- Fixed axle for a roller that presses a rover's rubber track to the ground.
- Datum: the roller's middle. Two side plates have their inner faces 35 mm to each side, with 4.5 mm holes on the axle's line.
- The axle also ties these plates together.
- Two 608 bearings (8 x 22 x 7 mm, inner ring 12.5 mm outside) lie flush with the ends of the 46 mm wide roller.
- Loose sleeves of 8.1 mm bore fill the space from each bearing to its plate, so nothing may stand out beyond 8 mm there.
- Worst load: 380 N across the axle, when the rover rests on two corners.
- The first plate is screwed on while the other end is still open to a spanner.
- Mud and water. Two axles in each of four drive units, eight a year.

The axle is 70 mm long, so its ends set the distance between the plates. Both ends are tapped M4, 12 mm deep, for a screw through each plate.

A 12 mm collar between the bearings, 32 mm long, touches only their inner rings. The 8 mm journals are ground 0.008 mm over size for a light press fit.

Each bearing passes 190 N to the axle, 15.5 mm from its plate: 2.9 N m, or 59 MPa in the solid 8 mm journal. 303 stainless steel carries that easily and doesn't rust under the bearings. The plates' holes are loose, so friction under the screws carries the load, and the screws must be tight.

Two flats, 7 mm apart and 8 mm long, take a spanner at one end while the first screw is driven. They lie within the journal, so bearing and sleeve still slide over them.

The part in CadQuery (millimetres):

```python
"""Roller axle."""

import cadquery as cq

PITCH = {3: 0.5, 4: 0.7, 5: 0.8, 6: 1.0}
WHEEL_W = 46
PLATE_IN = 35
SMALL_BEARING = (8, 22, 7, 12.5)
SHAFT_FIT = 0.008
END_TAP = 12
ROLLER_COLLAR = 12
ROLLER_FLATS, ROLLER_FLATS_L = 7, 8  # hold the axle while its first screw is driven


def drill_depth(size, depth):
    return depth + 3 * PITCH[size]


def tapped(body, face, size, depth):
    return body.faces(face).workplane().cboreHole(size - PITCH[size], size, depth, drill_depth(size, depth))


def collared_axle(bearing, collar, end):
    journal, shoulder = bearing[0] + SHAFT_FIT, WHEEL_W / 2 - bearing[2]
    return (
        cq.Workplane("XY")
        .cylinder(2 * end, journal / 2)
        .edges("%CIRCLE")
        .chamfer(0.3)
        .union(cq.Workplane("XY").cylinder(2 * shoulder, collar / 2))
    )


axle = collared_axle(SMALL_BEARING, ROLLER_COLLAR, PLATE_IN)

flats = (
    cq.Workplane("XY", origin=(0, 0, -PLATE_IN))
    .pushPoints([(0, side * (ROLLER_FLATS + ROLLER_COLLAR) / 2) for side in (-1, 1)])
    .rect(ROLLER_COLLAR, ROLLER_COLLAR)
    .extrude(ROLLER_FLATS_L)
)
axle = axle.cut(flats)

for end in ("<Z", ">Z"):
    axle = tapped(axle, end, 4, END_TAP)

result = axle
```
